This piece closes the top of a driverless truck's welded front chassis and carries the sensor pole. It fits between two side plates 764 mm apart and against a bulkhead; the side plates reach 253 mm ahead of the bulkhead's face. On the middle line, measured forward from that face, are the pole's spigot (70 mm shank) at 85, a 30 mm rubber grommet for leads at 195, and a cable hanger hung from below by two M6 screws, 40 apart, at 149. A push of 400 N on the pole, 0.9 m above this piece, must pass into the chassis. Indoor use, 120 a year.

The push makes 400 N x 0.9 m = 360 N m at the pole's foot. I use one flat plate, 764 x 243 mm, welded to both side plates and the bulkhead, so that this moment leaves over three edges. The front edge stops 10 mm short of the side plates' ends.

Laser-cut S235 does it, as there is no fold and no machined face. At 8 mm the plate gives the hanger's M6 screws 1.3 diameters of thread, so no nuts are needed above, where the top cover sits. The spigot's hole is 70.4 mm: 0.4 of play lets the spigot be set upright before it is welded. The grommet's hole is cut at 30 mm. The two thread holes are drilled and tapped after cutting, and the plate is coated with the chassis.

CAD program (FreeCAD, mm):

```python
"""Roof. Its underside lies at z = 0; y runs back toward the bulkhead, whose face is at y = 585."""

import FreeCAD as App
import Part
from FreeCAD import Vector


def pair(x, y):
    return [(-x, y), (x, y)]


SEAM = 330
STEEL = 390
SIDE_T = 8
INSIDE = STEEL - SIDE_T
BULKHEAD_Y = 585
ROOF_T = 8
STEER_Y = 400
POLE_Y = 500
ROOF_WAY = (0, 390)
GROMMET_D = 30
HANGER_Y = STEER_Y + 12
HANGER_SCREWS = pair(20, HANGER_Y + 24)


def holes(d, points):
    return [Part.makeCylinder(d / 2, ROOF_T + 2, Vector(x, y, -1)) for x, y in points]


def panel(x0, x1, y0, y1):
    return Part.makeBox(x1 - x0, y1 - y0, ROOF_T, Vector(x0, y0, 0))


part = panel(-INSIDE, INSIDE, SEAM + 12, BULKHEAD_Y)
part = part.cut(
    holes(70.4, [(0, POLE_Y)])
    + holes(GROMMET_D, [ROOF_WAY])
    + holes(6, HANGER_SCREWS)
)

result = part
Part.show(result)
```
